- Job: cover the soldered power terminals on top of a servo motor, seal them to IP65 and anchor the lead
- Datum: heights from the shaft axis, lengths back from the mounting face
- Seat: flat, 39.2 mm high, 36 mm wide, from 48.8 mm to the housing's end at 74 mm; 1 mm rubber gasket, to be squeezed by 0.2 mm
- Four M2 × 12 screws at 58.4 and 70.2 mm, 14.3 mm to each side; their threads go through the housing's wall, so they are set in sealing thread lock
- Terminal block: 13 mm wide, from 63 to 70.8 mm, 46 mm high; an earth wire loops over it, its centre 48 mm high
- Earth screw: M3, at 64.3 mm, 11.6 mm to one side; its head is 5.6 mm across and reaches 42.2 mm high
- Lead: 6.4 mm across, leaving forward 44.8 mm high, in a grommet 9.4 mm wide with an 11 mm lip; behind the lip, at 54.7 mm, a crimped flange 10.6 mm across and 0.4 mm thick
- The lead must resist both pull and push
- Rigid parts stay below 60 mm

The motor is made 100,000 times a year.

The wires are soldered in the open, so this part comes down over them as a hood. It is moulded in flame-retardant, glass-filled PBT with walls of 1.5 mm, 1.4 mm at the nose and 1 mm round the screw pockets, and parted at its foot. The core forms the room and the lead's arch together, so no slide is needed.

The body is 34 mm wide and 52.6 mm high at the top. That leaves 1 mm inside above the ferrule's flange and room for the earth loop.

A round-topped nose with a 9 mm opening squeezes the grommet by 0.2 mm over its top and sides. The 10.6 mm flange can't pass it, which stops a pull. Behind the flange a fork 1 mm thick comes down from the roof and straddles the lead, which stops a push.

The screws sit in open pockets with seats 47.5 mm high, so 12 mm screws reach the housing. Collars 0.8 mm long pass through the gasket to the metal and set its squeeze. Inside, the earth screw's head stands only about 0.15 mm from the pillars of two hood screws, so its thread must be drilled in one clamping with theirs.

The part in CadQuery (millimetres):

```python
"""Power outlet."""

from math import cos, radians, sin, tan
import cadquery as cq

STOP_WALL = 0.7
POWER_LEAD_D = 6.4
FERRULE_T = 0.4
POWER_FERRULE_D = 10.6
OUTLET_FROM, OUTLET_TO, OUTLET_W, OUTLET_SEAT, OUTLET_FOOT, OUTLET_TOP = 52, 72.9, 34, 39.2, 40, 52.6
OUTLET_BEVEL, OUTLET_RIDGE, OUTLET_EAVE, OUTLET_BLEND = 4.4, 65, 47.9, 0.5
NOSE_FROM, NOSE_R, LEAD_Y = 49.3, 5.9, 44.8
OUTLET_SCREW_Y, OUTLET_SCREW_SEAT, OUTLET_NOTCH_R, OUTLET_HOLE = 14.3, 47.5, 2.5, 2.4
OUTLET_SCREWS = [(x, side * OUTLET_SCREW_Y) for x in (58.4, 70.2) for side in (-1, 1)]
OUTLET_WALL = 1.5
GROMMET_R = 4.5
GROMMET_LIP = 1
FORK_T = 1
GROMMET_END = OUTLET_FROM + OUTLET_WALL + 0.2 + GROMMET_LIP


def level(z):
    return cq.Workplane("XY", origin=(0, 0, z))


def rounded_rect(width, height, r):
    return cq.Sketch().rect(width, height).vertices().fillet(r)


def trim(body, origin, normal, offset=0):
    """Cut away what lies beyond a plane, on the side its normal points to."""
    plane = cq.Plane(origin, normal=normal)
    return body.cut(cq.Workplane(plane).workplane(offset=offset).rect(200, 200).extrude(50))


def stop_collar(hole, height):
    """A collar under a screw hole, which reaches through the gasket to the metal."""
    return (
        cq.Workplane("XZ")
        .polyline([(hole / 2, 0), (hole / 2 + STOP_WALL, 0), (hole / 2 + STOP_WALL - 0.02, -height), (hole / 2 + 0.02, -height)])
        .close()
        .revolve(360, (0, 0, 0), (0, 1, 0))
    )


def arch(x, r, length, foot=OUTLET_FOOT):
    """A round-topped bar about the power lead, with drafted sides."""
    side, shoulder = r * cos(radians(2)), LEAD_Y + r * sin(radians(2))
    spread = side + (shoulder - foot) * tan(radians(2))
    return (
        cq.Workplane("YZ", origin=(x, 0, 0))
        .moveTo(side, shoulder)
        .threePointArc((0, LEAD_Y + r), (-side, shoulder))
        .lineTo(-spread, foot)
        .lineTo(spread, foot)
        .close()
        .extrude(length)
    )


def outlet_block(wall=0):
    """The outlet's bevelled and sloped body, or with a wall the room in it. X runs along the motor, Z upward."""
    half, top = OUTLET_W / 2, OUTLET_TOP
    slope = (top - OUTLET_EAVE, 0, OUTLET_TO - OUTLET_RIDGE)
    block = (
        cq.Workplane("XY", origin=((OUTLET_FROM + OUTLET_TO) / 2, 0, OUTLET_FOOT))
        .placeSketch(rounded_rect(OUTLET_TO - OUTLET_FROM - 2 * wall, OUTLET_W - 2 * wall, 0.9))
        .extrude(top - OUTLET_FOOT - wall, taper=1)
    )
    block = trim(block, (OUTLET_RIDGE, 0, top), slope, -wall)
    for side in (-1, 1):
        block = trim(block, (0, side * (half - OUTLET_BEVEL), top), (0, side, 1), -wall)
    return block


def outlet_notches(z, r, height):
    """The four screw pockets, widening upward: open to the sides, and the rear ones to the back too."""
    top_r = r + height * tan(radians(1))
    notches = cq.Workplane("XY")
    for x, y in OUTLET_SCREWS:
        back = 4 if x > OUTLET_RIDGE else 0.02
        bottom = rounded_rect(2 * r + back, 2 * r + 4, r)
        top = rounded_rect(2 * top_r + back, 2 * top_r + 4, top_r)
        notches.add(
            cq.Workplane("XY", origin=(x + back / 2, y + (2 if y > 0 else -2), z))
            .placeSketch(bottom, top.moved(cq.Location(cq.Vector(0, 0, height))))
            .loft()
        )
    return notches


def outlet_room():
    # the fork comes down behind the ferrule's flange, so that the lead can't be pushed in
    fork = (
        level(OUTLET_TOP - OUTLET_WALL)
        .center(GROMMET_END + FERRULE_T + FORK_T / 2, 0)
        .rect(FORK_T, POWER_FERRULE_D)
        .extrude(LEAD_Y + OUTLET_WALL - OUTLET_TOP, taper=0.6)
        .cut(
            cq.Workplane("YZ")
            .center(0, LEAD_Y - 0.2)
            .circle(POWER_LEAD_D / 2 + FERRULE_T)
            .extrude(OUTLET_TO)
        )
    )
    return (
        outlet_block(OUTLET_WALL)
        .cut(outlet_notches(OUTLET_FOOT, OUTLET_NOTCH_R + 1, OUTLET_TOP - OUTLET_FOOT))
        .union(arch(NOSE_FROM - 1, GROMMET_R, OUTLET_FROM - NOSE_FROM + 4))
        .cut(fork)
    )


collar = stop_collar(OUTLET_HOLE, OUTLET_FOOT - OUTLET_SEAT)

outlet = (
    outlet_block()
    .edges()
    .filter(lambda e: e.BoundingBox().zmin > OUTLET_FOOT + 1)
    .fillet(OUTLET_BLEND)
    .union(arch(NOSE_FROM, NOSE_R, OUTLET_FROM - NOSE_FROM + 1))
)
outlet = trim(outlet, (NOSE_FROM, 0, OUTLET_FOOT), (-1, 0, tan(radians(1))))
outlet = outlet.faces("<X").edges("not <Z").fillet(OUTLET_BLEND)
outlet = outlet.cut(outlet_notches(OUTLET_SCREW_SEAT, OUTLET_NOTCH_R, 6)).cut(outlet_room())

screw_holes = (
    level(OUTLET_FOOT)
    .pushPoints(OUTLET_SCREWS)
    .circle(OUTLET_HOLE / 2)
    .extrude(OUTLET_SCREW_SEAT - OUTLET_FOOT, taper=0.6)
)
outlet = outlet.cut(screw_holes)
for place in OUTLET_SCREWS:
    outlet = outlet.union(collar.translate((*place, OUTLET_FOOT)))

result = outlet
```
